This cone sets the flow and shuts the zone. Heights are from the stem's shoulder that carries it, with the valve open; it rises by 15 mm to shut.

- Stem: M6 end, 26 long above the shoulder, with a 7 mm lock nut.
- Seat: above, in a plate whose underside is at +22; a 60 mm bore with a 1 mm chamfer at 45°. It must seal metal to metal.
- Below stands a fixed boss, 61.6 mm outside and 44 inside, up to -1. It carries a sliding seal for a 62 mm bore, at -5. A 26 mm post inside the boss reaches 0 and stops the cone.
- The valve's floor is at -31, and the room is 98 mm wide.

Open, it must pass 15 m³/h of water at no more than 25 kPa. With 350 kPa across it, a 400 N actuator has to move it. Of that, 111 N goes to a spring, and up to 126 N to the line's 16 bar, which pushes the 10 mm stem down and out of the valve. 1,500 a year.

Unbalanced, 350 kPa on 62 mm would be 1,060 N. So the cone has a skirt that slides over the fixed boss at 62 mm, the width of the seat's edge. Two 4 mm holes bring the pressure behind the seat under it, and the forces of the 350 kPa nearly cancel. At most 67 N is left when shut, on the chamfer between 60 and 62 mm. With the spring and the stem that makes 304 N, and leaves 96 N for the seals' friction and to press the cone on its seat.

It is turned from brass bar, with the skirt's bore first and the seat face then cut true to it. The skirt is 26 mm long: after 15 mm of lift the seal lies 20 down, clear of the lead-in.

A 45° face, from 68 to 59.4 mm, meets the seat's chamfer. Above it the nose tapers to 44 mm at +24, so it stays 2 mm inside the seat when open and the flow follows the lift. The gap is then 6.7 mm wide, about 1,150 mm². That is Kv 36, or 17 kPa at 15 m³/h.

A well in the nose holds the nut.

The part in CadQuery (millimetres):

```python
"""Control cone. The nose stays in the seat, so that the flow follows the lift: Kv is about 36 when open.
Two holes bring the pressure behind the seat under the skirt, so that the pressure across the cone hardly shuts or opens it."""

from math import radians, tan
import cadquery as cq

PLAY = 0.1  # added to the hole for the stem
LEAD_ANGLE = 30  # where a seal enters
SEAT_BORE = 60
BALANCE_D = 62
BALANCE_HOLE = 4
BALANCE_PCD = 34
SKIRT_H = 26
STEM_THREAD = (6, 1)
PLUG_D = 68
PLUG_RIM = 4
PLUG_NOSE_D = 44
PLUG_H = 24
PLUG_BORE_H = 15
PLUG_WELL_D = 24
LEAD_IN = 1 / tan(radians(LEAD_ANGLE))

throat, bore = SEAT_BORE - 0.6, STEM_THREAD[0] + PLAY
cone = (
    cq.Workplane("XZ")
    .moveTo(bore / 2, 0)
    .lineTo(BALANCE_D / 2 - 0.5, 0)
    .tangentArcPoint((0.5, -0.5))
    .lineTo(BALANCE_D / 2, -SKIRT_H + LEAD_IN)
    .lineTo(BALANCE_D / 2 + 1, -SKIRT_H)
    .lineTo(PLUG_D / 2 - 0.5, -SKIRT_H)
    .lineTo(PLUG_D / 2, -SKIRT_H + 0.5)
    .lineTo(PLUG_D / 2, PLUG_RIM)
    .lineTo(throat / 2, PLUG_RIM + (PLUG_D - throat) / 2)
    .lineTo(PLUG_NOSE_D / 2, PLUG_H)
    .lineTo(PLUG_WELL_D / 2 + 0.5, PLUG_H)
    .lineTo(PLUG_WELL_D / 2, PLUG_H - 0.5)
    .lineTo(PLUG_WELL_D / 2, PLUG_BORE_H)
    .lineTo(bore / 2, PLUG_BORE_H)
    .close()
    .revolve(360, (0, 0, 0), (0, 1, 0))
)
cone = (
    cone.copyWorkplane(cq.Workplane("XY", origin=(0, 0, PLUG_H)))
    .polarArray(BALANCE_PCD / 2, 90, 360, 2)
    .hole(BALANCE_HOLE)
)

result = cone
```
